Please design the tube that carries one rotor of a spraying drone. X is measured outward along the arm from its fork.

At the inner end, a hinge part has a shoulder at X 134 and a 31.7 mm spigot up to X 172, bonded in, with an upright 4 mm pin at X 156. The motor's pod clamps round 35 mm with a 35.1 mm bore, from X 526 to 592. M3 key screws enter from both sides at X 556 and 580. Power leads go up into the pod at X 544 through a sleeve of 20 mm outside. A lamp lens closes the outer end: spigot 31.4 mm, O-ring 32.8 mm across, for a 32 mm bore. Its 41 mm rim must clear the pod's upper part, which reaches X 608.3 at 18 mm above the axis.

The rotor lifts up to 157 N at X 568. Spray and daily washing. 1,600 a year.

Pod and lens fix 35 mm outside and 32 mm inside, a stock size of tube with a 1.5 mm wall. What remains is the alloy, the length and the holes. I saw 6061-T6 tube and anodise it.

It starts at the hinge's shoulder and is 475 mm long. That puts its end at X 609, just past the pod, so the lens's rim clears.

Bending is worst near the hinge. At the pin hole, 157 N x 0.412 m = 65 N·m gives about 60 MPa nominal, not counting the spigot's help. The pin hole is 4.1 mm, so the pin is tight only in the hinge part and goes in while the glue is wet. The 20 mm lead hole cuts only the upper wall, 24 mm inboard of the rotor, where the moment is under 4 N·m. Side holes of 3.2 mm take the key screws.

The outer mouth opens at 15 degrees over 2 mm to 33.1 mm, wider than the O-ring. The model draws the mouth's edges sharp; they must be rounded before anodising, so that the ring isn't cut as it enters.

The model, in FreeCAD:

```python
"""Branch."""

import math
import FreeCAD as App
import Part
from FreeCAD import Vector

MOTOR_CIRCLE = 2100
FORK_AT = MOTOR_CIRCLE / 2 * math.sin(math.radians(22.5))  # x and y of a fork: the branches run along X and Y
REACH = MOTOR_CIRCLE / 2 * math.cos(math.radians(22.5)) - FORK_AT  # fork centre to rotor axis
DOWEL_D = 4
TAIL_END = 134
HEAD_PIN_X = 156
TUBE_D, TUBE_WALL, TUBE_L = 35, 1.5, 475
TUBE_END, TUBE_BORE = TAIL_END + TUBE_L, TUBE_D - 2 * TUBE_WALL
MOUTH_L, MOUTH_ANGLE = 2, 15  # lead-in for the lens's O-ring to ISO 3601-2; round its edges, which are drawn sharp
KEY_X = (-12, 12)
POD_LEAD_X = -24
POD_LEAD_D = 20
ALONG = Vector(1, 0, 0)
DOWN = Vector(0, 0, -1)

TUBE_MOUTH = Part.makeCone(
    TUBE_BORE / 2, TUBE_BORE / 2 + MOUTH_L * math.tan(math.radians(MOUTH_ANGLE)), MOUTH_L,
    Vector(TUBE_END - MOUTH_L, 0, 0), ALONG)
TUBE_HOLES = [
    Part.makeCylinder((DOWEL_D + 0.1) / 2, 2 * TUBE_D, Vector(HEAD_PIN_X, 0, TUBE_D), DOWN),  # the pin is tight in the head only, and goes in while the glue is wet
    Part.makeCylinder(POD_LEAD_D / 2, TUBE_D / 2 + 6, Vector(REACH + POD_LEAD_X, 0, TUBE_D), DOWN),
    *[Part.makeCylinder(3.2 / 2, 2 * TUBE_D, Vector(REACH + x, TUBE_D, 0), Vector(0, -1, 0)) for x in KEY_X]]

tube = Part.makeCylinder(TUBE_D / 2, TUBE_L, Vector(TAIL_END, 0, 0), ALONG)
bore = Part.makeCylinder(TUBE_BORE / 2, TUBE_L - MOUTH_L, Vector(TAIL_END, 0, 0), ALONG)
tube = tube.cut(bore.fuse(TUBE_MOUTH))
for hole in TUBE_HOLES:
    tube = tube.cut(hole)

result = tube.removeSplitter()
Part.show(result)
```
